The end of a prosthetic finger needs a soft skin that grips smooth things, looks like a fingertip and comes off by hand to reach two screws. Heights are from the last hinge's axis.

It fits on a hard core:
- a shoulder 14.8 mm across at 7.6, where the cover's rim sits;
- a cone from 13.6 mm there to an 11 mm neck at 8.9;
- a ridge 11.8 mm across from 10.1 to 10.7, ramped both ways, back to 11 mm at 11.6;
- a post 9.4 mm wide and 7.2 mm deep, corners 1.6 mm, up to 17.

Above the post, a cord's tail reaches 21 and a 2.6 mm knot reaches 19.4. The fingertip must end at 25.

The pad carries 3 N in use and 20 N at worst. It must not turn on the post. It will be washed daily. We need 100 a year, and our printers take no soft plastic.

Grip and a snap fit in one piece call for TPU, injected in a printed mould. One half forms the nail, the other the pad, and a core draws out through the mouth.

The outside continues the core's 14.8 mm and ends in a dome. Inside, a lip overlaps the ridge by 0.35 mm. That should release at an estimated 20 to 40 N, to be tested, and a notch 4 mm wide in the rim gives a thumbnail its start. The wall outside the ridge is 1.45 mm. A pocket with 0.05 mm of play on the post stops the cover turning, and a tapered room 4.5 mm high above it takes the knot and the tail.

The pad is a flat that slopes 14° toward the tip, with 39 studs, each 0.8 mm across and 0.3 mm high, for grip. A shallow recess on the back forms the nail.

The part in CadQuery (millimetres):

```python
"""Tip cover."""

import math
import cadquery as cq

TIP_LENGTH = 25
SNAP_RAMP = 25  # degrees from the axis, on which a soft lip rides over a ridge
SOFT_PLAY = 0.05  # between a soft piece and its seat
FUNNEL = 1.3
TIP_R = 7.4
COVER_Z = 7.6
TIP_NECK_R, TIP_RIDGE_R = 5.5, 5.9  # the ridge is ramped on both sides: the cover pulls off with 20 to 40 N
TIP_RIDGE_Z = 9.2  # foot of its lower ramp
PRY_WIDTH, PRY_HEIGHT = 4, 1  # a notch for a thumbnail in the cover's rim, on the palm side
POST_Z, POST_TOP = 11.6, 17
POST_WIDTH, POST_DEPTH, POST_ROUND = 9.4, 7.2, 1.6
DOME_ROUND = 5.6
TAIL_ROOM, TAIL_ROOM_DRAFT = 4.5, 14  # above the post, for the ends of the cords
NAIL_Y, NAIL_Z, NAIL_R, NAIL_TILT = -6.6, 13.5, 10, 4
PAD_Y, PAD_Z, PAD_TILT = 6.1, 13.5, 14
STUD_D, STUD_HEIGHT, STUD_PITCH = 0.8, 0.3, 1.3
STUD_ROWS = (2, 2, 3, 3, 3, 2, 1)  # studs to each side of the middle one
RAMP_RUN = 1 / math.tan(math.radians(SNAP_RAMP))
TIP_RAMP = (TIP_RIDGE_R - TIP_NECK_R) * RAMP_RUN


def tip_ridge(play=0):
    """The outline (r, z) that the cover sits on: funnel, neck, and a ridge between two ramps."""
    neck, ridge = TIP_NECK_R + play, TIP_RIDGE_R + play
    return [(0, COVER_Z), (TIP_NECK_R + FUNNEL, COVER_Z), (neck, COVER_Z + FUNNEL), (neck, TIP_RIDGE_Z), (ridge, TIP_RIDGE_Z + TIP_RAMP),
            (ridge, POST_Z - TIP_RAMP), (neck, POST_Z + play), (0, POST_Z + play)]


def nail_recess():
    """What the fingernail takes from the back of the cover: a flatter arch, with a crescent at its root."""
    root = [(-TIP_R - 1, NAIL_Z - 2), (NAIL_Y + 3, NAIL_Z + 3.5), (NAIL_Y + 3, TIP_LENGTH), (-TIP_R - 1, TIP_LENGTH)]
    arch = (
        cq.Workplane("XY")
        .cylinder(2 * TIP_LENGTH, NAIL_R)
        .translate((0, NAIL_R, 0))
        .rotate((0, 0, 0), (1, 0, 0), -NAIL_TILT)
        .translate((0, NAIL_Y, NAIL_Z))
    )
    return cq.Workplane("YZ").polyline(root).close().extrude(TIP_R, both=True).cut(arch)


def cover_skin():
    skin = (
        cq.Workplane("XY", origin=(0, 0, COVER_Z))
        .circle(TIP_R)
        .extrude(TIP_LENGTH - COVER_Z)
        .faces(">Z")
        .edges()
        .fillet(DOME_ROUND)
        .cut(nail_recess())
    )

    # The pad: a slanting flat on the palm side, set with studs for grip
    tilt, above = math.radians(PAD_TILT), TIP_LENGTH + 1
    flat = [(PAD_Y, PAD_Z), (PAD_Y + 2, PAD_Z - 2), (PAD_Y + 2, above), (PAD_Y - (above - PAD_Z) * math.tan(tilt), above)]
    skin = skin.cut(cq.Workplane("YZ").polyline(flat).close().extrude(TIP_R, both=True))
    pad = cq.Plane(origin=(0, PAD_Y, PAD_Z), xDir=(-1, 0, 0), normal=(0, math.cos(tilt), math.sin(tilt)))
    places = [(column * STUD_PITCH, row * STUD_PITCH) for row, reach in enumerate(STUD_ROWS, 1) for column in range(-reach, reach + 1)]
    stud = cq.Solid.makeCone(STUD_D / 2, STUD_D / 4, STUD_HEIGHT)
    studs = cq.Workplane(pad).pushPoints(places).eachpoint(lambda loc: stud.moved(loc), useLocalCoordinates=True)
    return skin.union(studs)


def cover_room():
    """Funnel, lip, groove for the ridge, and a pocket on the post."""
    post = cq.Sketch().rect(POST_WIDTH + 2 * SOFT_PLAY, POST_DEPTH + 2 * SOFT_PLAY).vertices().fillet(POST_ROUND).reset()
    pocket = cq.Workplane("XY", origin=(0, 0, POST_Z)).placeSketch(post).extrude(POST_TOP - POST_Z)
    tail_room = cq.Workplane("XY", origin=(0, 0, POST_TOP)).placeSketch(post).extrude(TAIL_ROOM, taper=TAIL_ROOM_DRAFT)
    return (
        cq.Workplane("XZ")
        .polyline(tip_ridge(SOFT_PLAY))
        .close()
        .revolve(360, (0, 0), (0, 1))
        .union(pocket)
        .union(tail_room)
    )


pry_notch = cq.Workplane("XY", origin=(0, TIP_R, COVER_Z)).box(PRY_WIDTH, TIP_R, 2 * PRY_HEIGHT)

result = cover_skin().cut(cover_room()).cut(pry_notch)
```
